A 6.9 kg generator engine hangs under an aircraft's frame and shakes, so it needs a carrier between its top face and four rubber mounts. Measured from the frame's centre (x aft, mm), the engine has M6 threads, 15 mm deep, at (154 and 190, ±20), and its top is 56 mm long and 60 mm wide round (172, 0). The mounts stand at (136 and 206, ±48); each is a pair of 20 mm rubbers that clasp the carrier from above and below, with 14 mm spigots 2 mm long that enter it from both sides. A 3 g landing makes the load 200 N; heat, oil and fuel are present, and 150 are built a year.

All eight fixing points lie in one plane, so a flat plate is enough. I laser-cut it from 6061-T6 and tumble the edges, so that they don't cut the rubber.

The rubbers set the thickness. Two 2 mm spigots meet in each 14 mm hole, and a 4 mm plate gives both their full seat. Strength is no problem: half of 200 N over the 28 mm from mount to engine screw gives 2.8 N·m, which is 13 MPa across the plate at the screw holes.

The plate is 92 × 118 mm. It reaches 11 mm past each mount's centre, 1 mm more than the rubber, so the rubber bears on metal all round. The corners are rounded by the same 11 mm.

Four 6.6 mm holes take the engine's screws, and an M6 × 16 then has 12 mm in the engine. There is also a 26 mm hole in the middle.

CAD program (CadQuery, mm):

```python
"""Engine cradle."""

import cadquery as cq

CLEAR = {3: 3.4, 4: 4.5, 5: 5.5, 6: 6.6}  # ISO 273 clearance holes
MOUNT_AT = [(x, y) for x in (136, 206) for y in (-48, 48)]  # engine mounts
CYLINDER_X = 170
CRADLE_T = 4
CRADLE_MARGIN = 11
MOUNT_HOLE = 14
ENGINE_SCREWS = [(CYLINDER_X + x, y) for x in (-16, 20) for y in (-20, 20)]

(x0, y0), (x1, y1), m = MOUNT_AT[0], MOUNT_AT[-1], CRADLE_MARGIN
result = (
    cq.Workplane("XY")
    .moveTo((x0 + x1) / 2, (y0 + y1) / 2)
    .rect(x1 - x0 + 2 * m, y1 - y0 + 2 * m)
    .extrude(CRADLE_T)
    .edges("|Z")
    .fillet(m)
    .pushPoints(ENGINE_SCREWS)
    .circle(CLEAR[6] / 2)
    .cutThruAll()
    .pushPoints(MOUNT_AT)
    .circle(MOUNT_HOLE / 2)
    .cutThruAll()
    .pushPoints([(sum(x for x, _ in ENGINE_SCREWS) / 4, 0)])
    .circle(26 / 2)
    .cutThruAll()
)
```
